A spraying drone of about 28 kg, fully loaded, stands on two of these runners. Each carries two legs.

- Datum: on the runner's axis, midway between its legs. Legs of 25 mm aluminium tube are welded on top, their axes meeting the runner's at 234 mm each way.
- A push-on rubber cap closes each end. It covers the last 54 mm and adds 4 mm to the length.
- The ground contact must reach at least 350 mm toward the filler, where the liquid is poured in, and 320 mm the other way.
- A hard landing on one end puts 270 N there.
- Stubble, mud and crop chemicals.
- Contractors bend these and replace them; 400 a year.

A straight tube is all that the legs and caps ask for. A bent one is changed together with its welded legs. It is 6061, which welds to the aluminium legs.

The size comes from the landing on one end. On the filler's side the tube runs 158 mm past the leg's edge, so 270 N bends it there with 43 N m. A 30 mm tube with a 1.5 mm wall has a section modulus of 912 mm³, which gives 47 MPa. Welding softens 6061 to a yield of roughly 110 MPa at that very spot, so about half is in hand.

The tube is 771 mm long: 404 mm toward the filler and 367 mm the other way, so the longer reach is where the liquid goes in. It is only sawn square. The legs are shaped to fit it, so it needs no holes. Powder coating follows the welding and covers the seams.

CAD program (CadQuery, mm):

```python
"""Skid."""

import cadquery as cq

SKID_D = 30
SKID_WALL = 1.5
SKID_ENDS = (-408, 371)
SKID_CAP_END = 4

SKID_TUBE = (SKID_ENDS[0] + SKID_CAP_END, SKID_ENDS[1] - SKID_CAP_END)

result = (
    cq.Workplane("XY")
    .workplane(offset=SKID_TUBE[0])
    .circle(SKID_D / 2)
    .circle(SKID_D / 2 - SKID_WALL)
    .extrude(SKID_TUBE[1] - SKID_TUBE[0])
)
```
